The lid of a small toy gearbox has to hold its gears in line and clamp its motor. The datum is the output shaft's axis at the base plate's top face. The 2 mm shaft ends 4.8 mm up and turns at 156 rpm. Steel pins of 2 mm stand at (-12.1, 3.2) and (-12.1, 14.7), with tops at 8.9 and 12.9 mm; this lid must hold them alone. Gears of 20.8, 18.8 and 17.2 mm turn on shaft and pins, with tops at 2.6, 4.7 and 8.3 mm. Stalled, the shaft's gear pushes the first pin with 9 N. A 130 motor, 20.1 mm wide and 15.1 over its flats, lies along x from 0.9 to 25.9, at y 14.7, 10.3 mm up. Its face has a 6.1 mm boss and a 5.7 mm pinion that reaches to x -9; its rear has terminals 13.6 mm across and a boss of up to 10 mm. The base has 2.4 mm dowels, 4 high, at (16.5, 1.9) and (-24, 12.5), and holes for 2.3 x 8 mm tapping screws, from below, at (23, 1.7) and (-21.5, 22). Leads cross 21 mm up. The volume is 100,000 a year.

Gear centres are only as good as the piece that sets them, so both pins and the shaft's upper end sit in this one moulding. Acetal grips pressed steel without cracking and lets the shaft turn in a plain 2.1 mm hole. The pins go into 1.95 mm holes, about 4 mm deep, or twice their thickness. At a stall the 9 N acts some 3.6 mm below the first hole's mouth, which a 2 mm steel pin bears easily.

Acetal shrinks a good deal, so only the dowel beside the output shaft has a round hole. The other has a slot 0.8 mm longer than wide, and the lid can't bind on the base. The walls are 1.3 mm and follow the gears with about 0.4 mm of room. Crush ribs, 0.2 mm high, take up the motor can's tolerance, and a window at its rear clears terminals and boss. A small pad keeps the first pin's gear down. The gear can rise 0.25 mm before it meets the pad, and the stub of its gate, up to 0.5 mm high, then needs 0.75 mm. Under a roof 0.6 mm above the gear it could scrape, so the roof lies 0.9 mm above it, which leaves 0.15 mm. The pad's sides are steep enough to keep its root out of the next gear's chamber.

CAD program (CadQuery, mm):

```python
"""Gearbox cover. The brief's datum, the output shaft's axis at the base plate's top face, lies at (0, -11.5, 16.9) here."""

import math
import cadquery as cq

DRAFT = 1
SHUT_OFF = 3  # draft where a mould's core shuts on its cavity
THIN_R = 0.6
GATE_ROOM = 0.6  # for the vestige of a gate, which stands up to 0.5 proud
PLAY = 0.1
SCREW_L = 8
PILOT_D = 1.85
BOSS_D = 4.8
MODULE = 0.5
PINION_TEETH = 10
MIDDLE_TEETH = 36
OUTPUT_TEETH = 40
TIGHT_D = 1.95
FREE_D = 2.1
LEAD_IN = 0.3
CASE_WALL = 1.3
TURRET_Y = -11.5
SHAFT_Z, SHAFT_L = 9.7, 12
CASE_Z = 15.6  # underside of the gearbox
DECK_Z = CASE_Z + CASE_WALL
GEAR_Z, GEAR_W, GEAR_STEP = 17.2, 2, 2.4
OUTPUT_ROOF, MIDDLE_ROOF = GEAR_Z + GEAR_W + 0.55, GEAR_Z + GEAR_STEP + GEAR_W + GATE_ROOM + 0.3  # the middle gear's gate also needs room for the gear's rise to its pad
MIDDLE_PAD_Z = GEAR_Z + GEAR_STEP + GEAR_W + 0.25  # the pad under the roof that keeps the middle gear down
OUTPUT_AT = cq.Vector(0, TURRET_Y)
MIDDLE_WAY, CROWN_WAY = math.radians(165), math.radians(90)  # directions from each spindle to the next; the bores' play lets the gears stand 0.15 further apart, at a contact ratio of 1.2
MIDDLE_AT = OUTPUT_AT + cq.Vector(math.cos(MIDDLE_WAY), math.sin(MIDDLE_WAY)) * (MODULE * (OUTPUT_TEETH + PINION_TEETH) / 2)
CROWN_AT = MIDDLE_AT + cq.Vector(math.cos(CROWN_WAY), math.sin(CROWN_WAY)) * (MODULE * (MIDDLE_TEETH + PINION_TEETH) / 2)
PIN_Z, MIDDLE_PIN_L, CROWN_PIN_L = 15.8, 10, 14
MOTOR_D = 20.1
MOTOR_FLATS = 15.1
MOTOR_L = 25
MOTOR_BOSS = 6.1
MOTOR_BELL, CRUSH = 10, 0.2  # the widest rear boss that 130 motors are sold with; height of the ribs that take up the can's tolerance
MOTOR_AT = (CROWN_AT.x + 13, CROWN_AT.y, 27.2)
CROWN_RIM = 8.6
CROWN_HUB_Z = MOTOR_AT[2] - 2
CASE_SCREWS = [(-21.5, 10.5), (23, -9.8)]
DOWELS, DOWEL_D, DOWEL_L = [(-24, 1), (16.5, -9.6)], 2.4, 4  # they enter the cover before the shaft, the pins and the teeth do
DOWEL_SLOT = 0.8  # the second dowel, by the output shaft, locates the cover; the first clocks it, in a slot that is this much longer than wide


def pillar(at, start, end, d, draft=DRAFT):
    """A round post along z, d across at height start, that narrows toward height end by draft."""
    x, y = at.toTuple()[:2] if isinstance(at, cq.Vector) else at
    base, way, long = cq.Vector(x, y, start), cq.Vector(0, 0, math.copysign(1, end - start)), abs(end - start)
    if draft:
        post = cq.Solid.makeCone(d / 2, d / 2 - long * math.tan(math.radians(draft)), long, base, way)
    else:
        post = cq.Solid.makeCylinder(d / 2, long, base, way)
    return cq.Workplane(obj=post)


def rib(x0, x1, y0, y1, start, end, draft=DRAFT):
    """A block along z, true at height start, that narrows toward height end by draft."""
    less = 2 * abs(end - start) * math.tan(math.radians(draft))
    return (
        cq.Workplane("XY", origin=((x0 + x1) / 2, (y0 + y1) / 2, start))
        .rect(x1 - x0, y1 - y0)
        .workplane(offset=end - start)
        .rect(x1 - x0 - less, y1 - y0 - less)
        .loft(ruled=True)
    )


def barrel(x0, x1, z, d, y=0):
    """A cylinder along x."""
    return cq.Workplane("YZ", origin=(x0, y, z)).circle(d / 2).extrude(x1 - x0)


def mouth(d, z, way, at=(0, 0)):
    """The lead-in of a hole that begins at height z and runs up (1) or down (-1)."""
    return pillar(at, z, z + way * (LEAD_IN + 0.1), d + 1.2 * LEAD_IN, 31)


def motor_saddle(start, end):
    """The wall that the motor's face bears on; base and cover each hold half of its boss."""
    x, y, z = MOTOR_AT
    return rib(x - 1.3, x - 0.2, y - 3.9, y + 3.9, start, end, -0.6).cut(barrel(x - 3, x + 1, z, MOTOR_BOSS + PLAY, y))


def gearbox_room(grow, start):
    """The chambers of the three spindles and the motor; with grow, the cover's outside."""
    x, y, z = MOTOR_AT
    roof = 0.9 * grow
    output, middle, crown = [
        pillar(at, top + roof, start, 2 * (radius + grow), -DRAFT).edges(">Z").fillet(THIN_R + roof)
        for at, radius, top in (
            (OUTPUT_AT, 10.8, OUTPUT_ROOF),
            (MIDDLE_AT, 9.8, MIDDLE_ROOF),
            (CROWN_AT, CROWN_RIM + 0.45, z + 3.2),
        )
    ]
    motor = (
        rib(x - 6 - grow, x + MOTOR_L + 0.05 + grow, y - MOTOR_D / 2 - grow, y + MOTOR_D / 2 + grow,
            z + MOTOR_FLATS / 2 + CRUSH + roof, start, -0.6)
        .edges("not <Z")
        .fillet(THIN_R + roof)
    )
    return output.union(middle).union(crown).union(motor)


def dowel_slot(*steps):
    """A slot at the first dowel that points to the second, through steps of (height, width)."""
    (x, y), (u, v) = DOWELS
    angle = math.degrees(math.atan2(v - y, u - x))
    height = steps[0][0]
    slot = cq.Workplane("XY", origin=(x, y, height))
    for z, wide in steps:
        if z != height:
            slot = slot.workplane(offset=z - height)
        slot = slot.slot2D(DOWEL_SLOT + wide, wide, angle)
        height = z
    return slot.loft(ruled=True)


def gearbox_cover_skin():
    skin = (
        gearbox_room(CASE_WALL, DECK_Z)
        .union(pillar(OUTPUT_AT, SHAFT_Z + SHAFT_L + 1.4, GEAR_Z + 2, 4.6, -DRAFT))
        .union(pillar(MIDDLE_AT, PIN_Z + MIDDLE_PIN_L + 1, GEAR_Z + 4, 4.4, -DRAFT))
    )
    for at in CASE_SCREWS:
        skin = skin.union(pillar(at, CASE_Z + SCREW_L + 1.9, DECK_Z, BOSS_D + 0.4, -DRAFT))
    for at, more in zip(DOWELS, (DOWEL_SLOT, 0)):
        skin = skin.union(pillar(at, DECK_Z + DOWEL_L + 1.4, DECK_Z, DOWEL_D + 2.2 + more, -DRAFT))
    return skin


def gearbox_cover_hollow():
    x, y, z = MOTOR_AT
    hollow = (
        gearbox_room(0, DECK_Z - 1)
        .cut(motor_saddle(z + 0.02, z + 10))
        .cut(pillar(CROWN_AT, CROWN_HUB_Z + 0.15, z + 5, 4.2, -DRAFT))
        .cut(pillar(MIDDLE_AT, MIDDLE_PAD_Z, MIDDLE_ROOF + 0.1, 3.8, -20))  # a wider slope would take the pad into the crown gear's chamber
    )
    # crush ribs
    for u in (6, 16):
        hollow = hollow.cut(rib(x + u, x + u + 0.3, y - 4, y + 4, z + MOTOR_FLATS / 2 - 0.02, z + 10, -30))

    # the window for the motor's terminals and its rear boss
    terminals = rib(x + MOTOR_L - 1, x + MOTOR_L + 3, y - 7.5, y + 7.5, z + 3.4, DECK_Z - 1, -SHUT_OFF)
    bell = barrel(x + MOTOR_L - 1, x + MOTOR_L + 3, z, MOTOR_BELL + 0.6, y)
    window = terminals.union(bell).intersect(
        rib(x, x + MOTOR_L + 1.6, y - 10, y + 10, z + 6, DECK_Z - 2, -SHUT_OFF)
    )
    hollow = hollow.union(window)

    for at, end, d, start in (
        (OUTPUT_AT, SHAFT_Z + SHAFT_L + 0.3, FREE_D, OUTPUT_ROOF),
        (MIDDLE_AT, PIN_Z + MIDDLE_PIN_L, TIGHT_D, MIDDLE_PAD_Z),
        (CROWN_AT, PIN_Z + CROWN_PIN_L, TIGHT_D, CROWN_HUB_Z + 0.15),
    ):
        hollow = hollow.union(pillar(at, DECK_Z, end, d, 0).union(mouth(d, start, 1, at)))

    wide, end = DOWEL_D + PLAY, DECK_Z + DOWEL_L + 0.3
    hollow = hollow.union(
        dowel_slot((DECK_Z, wide + 1.2 * LEAD_IN), (DECK_Z + LEAD_IN, wide), (end, wide - 0.08))
    ).union(pillar(DOWELS[1], DECK_Z, end, wide, 0.5).union(mouth(wide, DECK_Z, 1, DOWELS[1])))
    for at in CASE_SCREWS:
        hollow = hollow.union(pillar(at, DECK_Z - 1, CASE_Z + SCREW_L + 0.7, PILOT_D + 0.05, 0.5))
    return hollow


result = gearbox_cover_skin().cut(gearbox_cover_hollow())
```
